Here is the left side of the cab on a 1:14 excavator. It joins floor, back and roof, and carries a door that visitors open. 100 a year, painted, used outdoors.

From the tilt hinge, x rearward, z up:
- Floor underside: z −61.5. Back: x −10, up to z 6.
- Roof sheet: through (−10, 6), (−14, 65), (−72, 65), (−139, 60).
- Windscreen edge: through (−124, 58), (−141, 9), (−143, −54).
- Door leaf: x −138.1 to −65.4, from z −53.6 up to a sloping top through (−121, 52) and (−65, 59.5). Its two small hinges lie at x −65.2, z −34 and 46; their leaves, 8 mm high, are soldered to the wall's outside and reach back to x −62.
- Behind the door, a fixed pane of about 36 × 77 mm lies against the inside, front edge at x −64.
- An outside tread joins it from z −70 to −55.5.
- A wire grab rail is soldered outside to the front pillar, at about x −140, z −51 and −1.
- Five M1.6 screws sit in the outside as trim, and hold nothing.
- The house beside it ends at z −69.

Some air must enter low behind the door.

Everything the wall needs lies in one plane, so it is a single laser-cut sheet with no bends. DC01 at 1.2 mm welds to floor, back and roof and takes solder for hinges, tread and grab rail.

The outline follows roof and windscreen, and runs down to z −69, in line with the house. The doorway leaves 0.4 mm round the door leaf. The window opening is 1.5 mm smaller than its pane all round, but 4.5 mm at the front, which gives the adhesive a ledge.

Door and window nearly touch, so only a 5.5 mm bar stands between them. The front pillar is about 4.5 mm wide. These are the wall's weak places until the roof, floor and panes are joined to it, so it needs care in handling.

The bar's width comes from the door's upper hinge, which is soldered to it. If a visitor leans on the edge of the open door with 20 N, the hinge pulls at the bar with 20 × 73 / 80 = 18 N. On a free length of 72.2 mm that makes 18 × 13.5 × 58.7² / 72.2² = 161 N mm at the bar's top end. A 2.5 mm bar would see 268 MPa on its 0.6 mm³, and DC01 can yield from 140 MPa; the hinge's leaf would also hang 0.5 mm over the window opening. So the window's front edge lies at x −59.5. The bar is 5.5 mm wide, carries the whole leaf and sees 161 / 1.32 = 122 MPa.

The pane keeps its front edge at x −64. The trim frame that lies on it, inside the opening, must have its front edge 3 mm further back, at x −59.1; this is asked of the frame's designer.

Six slots, 1.2 mm wide, let air in behind the door; the lowest is level, and each one above it slants more, up to 12.5°. Two panel seams are engraved 0.3 mm deep, not cut, so the sheet stays whole. Five holes take M1.6 screws.

The model, in build123d:

```python
"""Cab left wall.

The finished wall has its origin on the tilt hinge: X runs rearward, Y is the brief's z, and the outside face is z = 1.2.
The outline's numbers below are the whole machine's, in which the hinge lies at CAB_HINGE.
"""

import math
from build123d import *

X, Y, Z = Vector(1, 0, 0), Vector(0, 1, 0), Vector(0, 0, 1)
CUT = Mode.SUBTRACT
SCRIBE = 0.3  # a seam that the laser engraves is so wide and so deep


def row(count, pitch, middle=0):
    return [middle + (k - (count - 1) / 2) * pitch for k in range(count)]


def about(origin, points):
    """Points of the product's side outline, seen from a piece's own origin."""
    return [(p[0] - origin[0], p[1] - origin[1], *p[2:]) for p in points]


def corners(points, radii, closed):
    """Lines and tangent arcs through points."""
    ends = []
    for k, (p, r) in enumerate(zip(points, radii)):
        if not r or not closed and k in (0, len(points) - 1):
            ends.append((p, None, p))
            continue
        a, b = (points[k - 1] - p).normalized(), (points[(k + 1) % len(points)] - p).normalized()
        half = math.radians(a.get_angle(b)) / 2
        ends.append((p + a * (r / math.tan(half)), p + (a + b).normalized() * (r / math.sin(half) - r), p + b * (r / math.tan(half))))
    edges = []
    for k, (start, middle, end) in enumerate(ends):
        if middle:
            edges.append(Edge.make_three_point_arc(start, middle, end))
        if (closed or k < len(ends) - 1) and (ends[(k + 1) % len(ends)][0] - end).length > 1e-4:
            edges.append(Edge.make_line(end, ends[(k + 1) % len(ends)][0]))
    return Wire(edges)


def outline(points):
    """A face in XY through (x, y) or (x, y, corner radius)."""
    if sum(a[0] * b[1] - b[0] * a[1] for a, b in zip(points, [*points[1:], points[0]])) < 0:
        points = points[::-1]
    return Face(corners([Vector(*p[:2]) for p in points], [p[2] if len(p) > 2 else 0 for p in points], True))


def beside(path, distance):
    """The path moved to its left."""
    normals = [Vector(a[1] - b[1], b[0] - a[0]).normalized() for a, b in zip(path, path[1:])]
    shifts = [(m + n) * (distance / (1 + m.dot(n))) for m, n in zip([normals[0], *normals], [*normals, normals[-1]])]
    return [(p[0] + s.X, p[1] + s.Y) for p, s in zip(path, shifts)]


def prism(points, axis, start, end, mode=Mode.ADD):
    """An outline extruded along an axis: (y, z) along X, (x, z) along Y, (x, y) along Z."""
    plane = Plane.YZ.offset(start) if axis == X else Plane.XZ.offset(-start) if axis == Y else Plane.XY.offset(start)
    with BuildSketch(plane) as section:
        add(outline(points))
    extrude(section.sketch, amount=end - start, dir=axis, mode=mode)


def plate(points, thick, holes=(), windows=()):
    """A flat piece on z = 0; holes are (x, y, diameter)."""
    with BuildPart() as piece:
        with BuildSketch():
            add(outline(points))
            if windows:
                add([outline(window) for window in windows], mode=CUT)
            for d in {hole[2] for hole in holes}:
                with Locations(*[hole[:2] for hole in holes if hole[2] == d]):
                    Circle(d / 2, mode=CUT)
        extrude(amount=thick)
    return piece.part


def sized(points, d):
    return [(*p[:2], d) for p in points]


SKIRT_LOW = 105
CAB_REAR = -18
CAB_HINGE = (-8, 174)
CAB_FRONT = -151
CAB_ROOF = 239
CAB_SKIN = 1.2
CAB_BACK, CAB_BROW, CAB_DOOR_X, CAB_SILL = (CAB_REAR, 180), (-147, 234), -73, 120
CAB_TOP = [CAB_BACK, (-22, CAB_ROOF, 8), (-80, CAB_ROOF), CAB_BROW]
CAB_NOSE = [(-143, 225), (-134, 226), (-149, 183, 150), (CAB_FRONT, CAB_SILL), (CAB_FRONT, SKIRT_LOW)]
DOORWAY = [(-146.5, CAB_SILL, 1), (CAB_DOOR_X, CAB_SILL, 1), (CAB_DOOR_X, 234, 1), (-129.5, 226.5, 2), (-144.5, 182, 140)]
QUARTER_PANE = [(-67.5, 161.3, 1), (-37, 174, 30), (-40, 234, 2), (-67.5, 233.5, 1)]  # the opening; in front of it a 5.5 mm bar carries the door's upper hinge
CAB_VENTS = [((x, z), (x + 21 - k * 0.6, z + k * 0.8)) for k, (x, z) in enumerate(zip(row(6, 2.4, -56), row(6, 4, 140)))]
CAB_SCREWS, CAB_SEAMS = [(-123, 231.5), (-77, 236.3), (-30, 232), (-23, 179), (-23, 126)], [[(-71, 154), (-20, 166)], [(-71, CAB_SILL + 1), (-20, CAB_SILL + 1)]]


def cab_plate(edge, thick, windows=(), holes=()):
    return plate(about(CAB_HINGE, edge), thick, about(CAB_HINGE, holes), [about(CAB_HINGE, w) for w in windows])


vents = [beside(line, 0.6) + beside(line, -0.6)[::-1] for line in CAB_VENTS]
with BuildPart() as wall:
    add(cab_plate([(CAB_REAR, SKIRT_LOW), *CAB_TOP, *CAB_NOSE], CAB_SKIN, [DOORWAY, QUARTER_PANE, *vents], sized(CAB_SCREWS, 1.6)))
    for line in CAB_SEAMS:
        prism(about(CAB_HINGE, beside(line, SCRIBE / 2) + beside(line, -SCRIBE / 2)[::-1]), Z, CAB_SKIN - SCRIBE, CAB_SKIN, CUT)

result = wall.part
```
